A drilling unit stands on a pedestal of rectangular tube, 200 × 150 with a 6 mm wall, and this piece joins the tube's lower end to the machine's flat steel plate, in which M8 threads can be 13 mm deep. The tools work 199 mm from the tube's centre, along its long side, and drilling lifts the unit there with 750 N. On that side a chip pan starts 150 mm from the centre; the welded pedestal has only small threaded holes elsewhere and is plated as a whole, and four are needed a year.

The unit tries to tip the pedestal away from the tools. About the sole's far edge that is 750 × (199 + 108) = 230 N·m. Six M8 screws in two rows hold it, and the most loaded one sees about 450 N, so the joint stays shut.

The sole is laser-cut from 15 mm S235, 216 × 220. Along the tube it stands out 8 mm at each end, room for the weld, and it stays well short of the chip pan. Across, it stands out 35 mm a side for the screws. They sit 94 mm from the middle, so their heads are 12 mm from the tube's wall and clear of the weld.

A 40 mm hole in the centre lets the plating bath into the tube and out again; through the small threads alone it would drain too slowly. The screw holes are drilled after welding, which may pull the plate.

The part in CadQuery (millimetres):

```python
"""Pedestal sole."""

import cadquery as cq

BOTH = (-1, 1)
CLEAR = {3: 3.4, 4: 4.5, 5: 5.5, 6: 6.6, 8: 9, 10: 11}  # ISO 273 medium
PEDESTAL_T = 15
SOLE_L, SOLE_W, SOLE_BOLT_X, SOLE_BOLT_Y = 216, 220, (-80, 0, 80), 94

SOLE_BOLTS = [(x, b * SOLE_BOLT_Y) for x in SOLE_BOLT_X for b in BOTH]

sole = (
    cq.Workplane("XY")
    .rect(SOLE_L, SOLE_W)
    .extrude(PEDESTAL_T)
    .edges("|Z")
    .fillet(3)
)
sole = (
    sole.faces(">Z")
    .workplane(origin=(0, 0, PEDESTAL_T))
    .pushPoints(SOLE_BOLTS)
    .hole(CLEAR[8])
)
sole = sole.faces(">Z").workplane(origin=(0, 0, PEDESTAL_T)).hole(40)  # vents the weldment

result = sole
```
